The upright web of a wing's swept main spar holds two carbon strips, each 6 mm wide and 3 mm thick, apart against the upper and lower skins; the strips carry bending and the web carries shear, about 120 N at 4 g where the spar first stands alone, 216 mm from its inner end. Along the spar from that end, the skins are 34.4 mm apart at 0, 27.1 at 237, 20.8 at 662 and 18.8 at 1,288 mm, where it stops, and seven ribs lowered from above cross at 12, 248, 455, 657, 852, 1,032 and 1,210 mm, 23° off square, the first 6 mm thick and the others 3 mm. A wedge glued to the rear face from 30 to 210 mm takes over the bending; the range is -20 to +55 °C, and 80 are needed a year.

The strips are 6 mm wide, so a 6 mm web supports them fully. Birch plywood takes the shear and glues well, and laser cutting gives the long tapered outline and all seven slots in one pass without tooling.

The edges stop 3.1 mm short of each strip's outer face, for the strip and its glue. The strips then run unbroken past every rib, with the upper one laid on after the ribs are in.

Each slot opens upward and reaches half the spar's depth. Because the ribs cross at 23°, a 3 mm rib needs a slot 6.0 mm wide and the 6 mm rib one of 9.3 mm. Under the slot at 248 mm about 10 mm of web remains, so the peak shear is 1.5 × 120 / (6 × 10) = 3 MPa. At the outermost rib about 6 mm remains, where little load is left.

The web has no lightening holes. The plate is flat, so the same cut serves either wing.

The model, in CadQuery:

```python
"""Main spar.

In the sketch and the solid, x runs along the spar from the aircraft's centreline, so that its inner end lies at x = 611.5; y is up from the chord plane, and z = 0 is the middle of the plate.
Skins, hinge and ribs are set out in aircraft coordinates: x to the right wing, y forward from the nose, z up from the chord plane.
"""

import math
import cadquery as cq

UP = cq.Vector(0, 0, 1)
FORE = cq.Vector(0, 1, 0)
TOP, BELLY = 1, -1
ROWS = [(0, 3, -747, 56, 66), (160, -10, -727, 52, 59), (316, -47, -668, 42, 42), (440, -87, -611, 34, 31), (560, -131, -556, 28, 23),
        (680, -179, -522, 23, 17.5), (780, -221, -514, 20, 14.5), (900, -272, -528, 17.5, 12), (1030, -328, -557, 16, 10.7),
        (1170, -388, -602, 15, 10), (1750, -638, -830, 13.5, 9)]
HALF_SPAN, ROOT = ROWS[-1][0], ROWS[2][0]
REFLEX = 0.05  # the mean line dips behind mid-chord and rises again
WASHOUT = 7  # drop of the tip's leading edge, 2 degrees
SKIN = 1.4
SEAM = 0.12  # glue line between upper and lower skin
GLUE = 0.15  # glue line between a skin and what is bonded to it
PLAY = 0.2  # in slots and mortises
THICK, THIN = 6, 3
CAP, CAP_GLUE = 3, 0.1  # carbon strips on both edges of a spar carry the wing's bending
SOCKET_END = 570
ELEVON_X = (1172, 1668)
MAIN_SPAR_TIP, MAIN_SPAR_SLOPE, SPARS_FROM = -676, 0.429, 562
RIB_X = (SOCKET_END + THICK / 2, 790, 980, ELEVON_X[0] - 6, 1345, 1510, ELEVON_X[1] + 6)


def slopes(column):
    """Slopes of a cubic spline through one column of ROWS: level at the centreline, and straight along the outer panel."""
    x, v = [r[0] for r in ROWS], [r[column] for r in ROWS]
    steps = [b - a for a, b in zip(x, x[1:])]
    rates = [(b - a) / h for a, b, h in zip(v, v[1:], steps)]
    out = [0, *rates[1:], rates[-1]]
    for _ in range(40):
        for k in range(1, len(ROWS) - 2):
            share = steps[k] / (steps[k - 1] + steps[k])
            out[k] = (share * (3 * rates[k - 1] - out[k - 1]) + (1 - share) * (3 * rates[k] - out[k + 1])) / 2
    return out


SLOPES = {column: slopes(column) for column in range(1, 5)}


def row(x):
    """Leading edge, trailing edge, height and depth at x."""
    k = min(sum(r[0] <= abs(x) for r in ROWS), len(ROWS) - 1) - 1
    a, b = ROWS[k], ROWS[k + 1]
    h = b[0] - a[0]
    t = (abs(x) - a[0]) / h
    return [(1 + 2 * t) * (1 - t) ** 2 * a[c] + t * (1 - t) ** 2 * h * SLOPES[c][k] + t * t * (3 - 2 * t) * b[c] + t * t * (t - 1) * h * SLOPES[c][k + 1] for c in range(1, 5)]


def aerofoil(x, w, side):
    """y and z of the skin's inner face at x; w is the root of the share of the chord."""
    front, back, height, depth = row(x)
    chord, u = front - SKIN - back, w * w
    full = 2.969 * w - 1.26 * u - 3.516 * u ** 2 + 2.843 * u ** 3 - 1.036 * u ** 4
    drop = WASHOUT * (max(abs(x) - ROOT, 0) / (HALF_SPAN - ROOT)) * (1 - u)
    return back + chord * (1 - u), side * (((height if side == TOP else depth) - SKIN) * full + SEAM / 2) - REFLEX * chord * u * u * (1 - u) - drop


def level(x, y, side, out=0):
    """Height at x, y of the surface that lies so far outside the skin's inner face."""
    front, back = row(x)[:2]
    w = math.sqrt(max(front - SKIN - y, 1e-4) / (front - SKIN - back))
    a, b = aerofoil(x, w - 1e-5, side), aerofoil(x, w + 1e-5, side)
    return aerofoil(x, w, side)[1] + side * out * math.hypot(1, (b[1] - a[1]) / (b[0] - a[0]))


def spread(a, b, count):
    return [a + (b - a) * k / count for k in range(count + 1)]


class Web:
    """An upright plate between the skins. In its sketch, s runs along the plan line, and z is up."""

    def __init__(self, origin, way, t):
        self.origin, self.way, self.t = origin, way, t

    def at(self, s, across=0):
        return self.origin + self.way * s + self.way.cross(UP) * across

    def level(self, s, side):
        corners = [self.at(s, k * self.t / 2) for k in (1, -1)]
        return side * min(side * level(p.x, p.y, side, -GLUE) for p in corners)

    def height(self, s):
        return self.level(s, TOP) - self.level(s, BELLY)

    def meets(self, other):
        """s where the other's line crosses this one, and the length of the slot that it needs."""
        sine = self.way.cross(other.way).z
        return (other.origin - self.origin).cross(other.way).z / sine, (other.t + self.t * abs(self.way.dot(other.way))) / abs(sine) + PLAY


MAIN_SPAR = Web(cq.Vector(0, MAIN_SPAR_TIP + MAIN_SPAR_SLOPE * HALF_SPAN, 0), cq.Vector(1, -MAIN_SPAR_SLOPE, 0).normalized(), THICK)
START, END = SPARS_FROM / MAIN_SPAR.way.x, (HALF_SPAN - THIN - 1.3) / MAIN_SPAR.way.x
RIBS = [Web(cq.Vector(x, 0, 0), FORE, THIN if k else THICK) for k, x in enumerate(RIB_X)]


def profile(web, start, end):
    """The web's outline between its caps."""
    stations = [start + (end - start) * (1 - math.cos(t)) / 2 for t in spread(0, math.pi, 36)]
    upper, lower = [[(s, web.level(s, side) - side * (CAP + CAP_GLUE)) for s in stations] for side in (TOP, BELLY)]
    return cq.Workplane("XY").spline(upper).lineTo(*lower[-1]).spline(lower[::-1]).close()


def halving(web, other):
    """The slot, open at the top, by which two webs cross."""
    s, width = web.meets(other)
    top = other.level(other.meets(web)[0], TOP)
    root = (web.level(s, TOP) + top) / 2 - 0.5 * web.height(s)
    low, high = root - PLAY, 90
    return cq.Workplane("XY").box(width, high - low, 2 * THICK).translate((s, (low + high) / 2, 0))


# half the thickness, then mirrored about the middle of the plate
half = profile(MAIN_SPAR, START, END).extrude(THICK / 2)
for other in RIBS:
    half = half.cut(halving(MAIN_SPAR, other))

result = half.mirror("XY", union=True)
```
